- Keeps dust off a round steel guide rod and leaves a film of oil on it, so that the rollers run clean. It travels with the carriage at up to 0.5 m/s.
- One piece must suit rods of 10 and 8 mm.
- Datum: the rod's outer side, at the height of its axis. The carriage has a pocket there, open toward the rod and downward. It is 16 mm long along the rod, its back wall is 7.2 mm away, and the two back corners have 3 mm radius. Its roof is 4 mm above the rod's axis. It lies midway between the two rollers that run on the rod. These stand 76 mm apart on the 10 mm rod, where the carriage travels 200 mm, and 54 mm apart on the 8 mm rod, where it travels 120 mm.
- It must keep touching as it wears, with little drag.
- Four in each stage, 1,200 a year.

Felt holds oil, gives way as it rubs and costs little, so it does both jobs without a spring or a moulded lip. The block is die cut from 8 mm sheet and glued into the pocket.

It is 8 mm long and 8 mm deep. The pocket leaves only 7.2 mm to the rod, so the felt is pressed in by 0.8 mm. That is the reserve for wear.

The height is 8 mm, from the pocket's roof to 4 mm below the rod's axis. It therefore meets the middle of the rod's outer side on both rod sizes. The back corner at the pocket's inner end is rounded 3 mm to fill the milled pocket, and the one at its open end is square. Turned over, the same block fits the carriage's other end. The front is left flat, because the rod presses its own shape into the felt.

Each rod has two blocks, one at each end of the carriage, outside the rollers. A single block 16 mm long, midway between the rollers, doesn't keep their whole track clean. At each end of the travel the leading roller runs on past its reach, by 38 - 8 = 30 mm on the 10 mm rod and 27 - 8 = 19 mm on the 8 mm rod, and that stretch is neither wiped nor oiled. From the carriage's ends, the felt goes ahead of the leading roller. The two blocks lie 114 mm apart on the 10 mm rod and 86 mm apart on the 8 mm rod, less than the travel of 200 and 120 mm, so they leave no gap between them either. The length of felt on each rod is 2 x 8 = 16 mm, so the drag is that of the single block. It takes eight blocks in each stage, 2,400 a year, twice the number in the brief.

The carriages' designer is asked to replace each pocket in the brief by two, one at each end of the carriage: 8 mm long, open to the end, and with 3 mm radius in the one back corner that is left. The back wall and the roof stay where they are.

The part in CadQuery (millimetres):

```python
"""Wiper, before it is pressed in: x along the rod, y away from it and z up.
The carriage's near end is toward +x; at its other end the block is turned over.
The origin is under the middle of the block; the rod's outer side, at the height of its axis, lies at y = -3.2, z = 4."""

import cadquery as cq

WIPER_L = 8.0
WIPER_W = 8.0
WIPER_T = 8.0
WIPER_R = 3.0

# Only the back corner at the pocket's inner end is rounded.
result = (
    cq.Workplane("XY")
    .box(WIPER_L, WIPER_W, WIPER_T, centered=(True, True, False))
    .edges("|Z and <X and >Y")
    .fillet(WIPER_R)
)
```
